A plastic handle is joined to the frame of a hand drill by this shaft. Take the crank wheel's axis as zero and measure backwards. The frame has 9.5 mm bores from 9.5 to 24.5 mm and from 42.5 to 63.5 mm. In the gap, a pinion 17 mm long with a 9.5 mm bore spins freely on the shaft. A 4 mm spring pin crosses frame and shaft at 16 mm, and alone fixes the handle. The plastic, moulded round the shaft, begins at 64.3 mm and ends at 181.8 mm. A steel ferrule, 0.5 mm thick and with a 10 mm hole for the shaft, caps its front end and stays 0.3 mm off the frame. The user pushes with 200 N, can twist the joint with 6.2 N m, and may press sideways with 100 N at 123 mm. Volume is 30,000 a year; the drill is kept in a damp shed.

One plain diameter does nearly everything here, so the shaft is cut from cold-heading steel, C10C, with no step to turn. It is 91.8 mm long. The front 53.8 mm is ground to 9.45 mm, which fits both frame bores and lets the pinion spin. Blackening spares that journal the build-up of plating, but keeps rust off only while it is oiled or greased, so the journal gets lithium grease at assembly.

The tip stops 1 mm short of the end of the frame's full bore, so the cross pin sets the position. Its 4 mm hole is 5.5 mm from the tip.

The rear 38 mm is 9.5 mm across and lies in the plastic. Its last 32 mm is knurled; spread over that surface, 6.2 N m makes a shear of about 1.4 MPa. The sideways push bends the shaft most where it leaves the frame: 6 N m on 83 mm³ is 72 MPa, well within this steel.

The part in CadQuery (millimetres):

```python
"""Handle insert. From the tip: the journal for frame and idler, then the knurled shank."""

import cadquery as cq

running = 0.05  # off the shaft, in a reamed bore
edge = 0.4  # chamfer on turned and headed edges
boss_bore = 9.5  # for spindle, handle insert and pinions
body_pin_d = 4
frame_rear = 63.5
body_pin_x = 16
ferrule_t = 0.5
ferrule_gap = 0.3  # to the frame, so that the cross pin alone places the handle
insert_tip = 10.5
insert_depth = 38
handle_front = frame_rear + ferrule_gap + ferrule_t

insert = (
    cq.Workplane("XY")
    .circle((boss_bore - running) / 2)
    .extrude(handle_front - insert_tip)
    .faces("<Z")
    .edges()
    .chamfer(edge)
    .faces(">Z")
    .workplane()
    .circle(boss_bore / 2)
    .extrude(insert_depth)
)
pin_hole = (
    cq.Workplane("YZ")
    .center(0, body_pin_x - insert_tip)
    .circle(body_pin_d / 2)
    .extrude(boss_bore, both=True)
)

result = insert.cut(pin_hole)
```
